This gear turns the inner shaft, and so the upper rotor, of a coaxial toy helicopter. Heights are from the shaft's shoulder, up positive, in mm.

The shaft is 1.2 in diameter above the shoulder. Below it a knurled foot, 1.0 in diameter, runs down through the gear into a bearing at -4.1. A 9-tooth nylon gear drives it 4:1: module 0.3, 20°, profile shift +0.4, centre distance 6.83, teeth from -2.5 to +1.1. Other gears turn under -2.5, and an idler turns above -0.1, reaching to 5.0 from the axis.

The rotor's lift, 0.2 N, pulls the gear up against the nylon hub of a counter-turning gear, 3.6 across, whose face is at +0.35. With the rotor jammed the gear takes 18.5 mN·m briefly. The shaft comes from above. 500,000 a year.

Both the driving gear and the thrust face are nylon, so this one is acetal: the unlike pair runs with less wear and little grease.

The ratio gives 36 teeth, 11.4 mm over the tips. The toothed face is 1.2 mm thick and lies from -2.0 to -0.8, clear of the gears below and the idler above.

The hub, 3.6 mm across and 2.3 mm long, rises to +0.3 and so meets its neighbour before any teeth can touch. At its top a counterbore, 1.32 mm wide and 0.3 mm deep, receives the shaft's shoulder, which stops the press at the right height.

That leaves 2.0 mm of 0.97 mm bore on the knurled foot. A jam puts 37 N round its surface, or 6 MPa over 6.3 mm², which acetal holds.

Six round windows of 1.8 mm take out weight and leave spokes 1.4 mm wide.

The part in CadQuery (millimetres):

```python
"""Lower gear. The shaft enters at the hub's end, until its shoulder meets the counterbore's floor. z = 0 is the gear's underside, 2.0 below that shoulder."""

import math
import cadquery as cq

PIN_PRESS = 0.03
PLAY = 0.12
SMALL_LEAD_IN = 0.15  # chamfer; the small one where the wall is thin or the seat is short
MODULE, PRESSURE_ANGLE, THINNING = 0.3, 20, 0.03
MAIN_TEETH = 36
FACE, GEAR_HUB_D, GEAR_WINDOW_D, GEAR_WINDOWS = 1.2, 3.6, 1.8, 6
GEAR_HUB_L = 2.3
SHAFT_D = 1.2
FOOT_D, SHOULDER_SINK = 1, 0.3  # the shaft's foot is ground down; its shoulder stops the lower gear, inside the gear's hub


def sin(degrees):
    return math.sin(math.radians(degrees))


def cos(degrees):
    return math.cos(math.radians(degrees))


def polar(r, degrees):
    return (r * cos(degrees), r * sin(degrees))


def gear_outline(teeth):
    """Involute teeth, the first along +x."""
    pitch = MODULE * teeth / 2
    base, root, tip = pitch * cos(PRESSURE_ANGLE), pitch - 1.25 * MODULE, pitch + MODULE
    involute = lambda r: math.degrees(math.tan(math.acos(base / r)) - math.acos(base / r))
    thickness = MODULE * math.pi / 2 - THINNING
    half = lambda r: math.degrees(thickness / (2 * pitch)) + involute(pitch) - involute(max(r, base))
    start = max(base, root + 0.05)
    middle = (start + tip) / 2
    step = 360 / teeth
    outline = cq.Workplane("XY").moveTo(*polar(start, -half(start)))
    for k in range(teeth):
        at = k * step
        outline = (
            outline
            .threePointArc(polar(middle, at - half(middle)), polar(tip, at - half(tip)))
            .lineTo(*polar(tip, at + half(tip)))
            .threePointArc(polar(middle, at + half(middle)), polar(start, at + half(start)))
            .lineTo(*polar(root, at + half(start)))
            .lineTo(*polar(root, at + step - half(start)))
        )
        if k < teeth - 1:
            outline = outline.lineTo(*polar(start, at + step - half(start)))
    return outline.close()


def main_gear(hub_l):
    window_r = (GEAR_HUB_D / 2 + MODULE * (MAIN_TEETH / 2 - 1.25)) / 2 - 0.2
    return (
        gear_outline(MAIN_TEETH)
        .extrude(FACE)
        .faces(">Z").workplane(origin=(0, 0, 0))
        .polarArray(window_r, 0, 360, GEAR_WINDOWS)
        .hole(GEAR_WINDOW_D)
        .union(cq.Workplane("XY").circle(GEAR_HUB_D / 2).extrude(hub_l))
    )


sink = SHAFT_D + PLAY
gear = (
    main_gear(GEAR_HUB_L)
    .faces(">Z").workplane(origin=(0, 0, 0))
    .cboreHole(FOOT_D - PIN_PRESS, sink, SHOULDER_SINK)
    .faces(">Z").edges(cq.selectors.RadiusNthSelector(0))
    .chamfer(SMALL_LEAD_IN)
)

result = gear
```
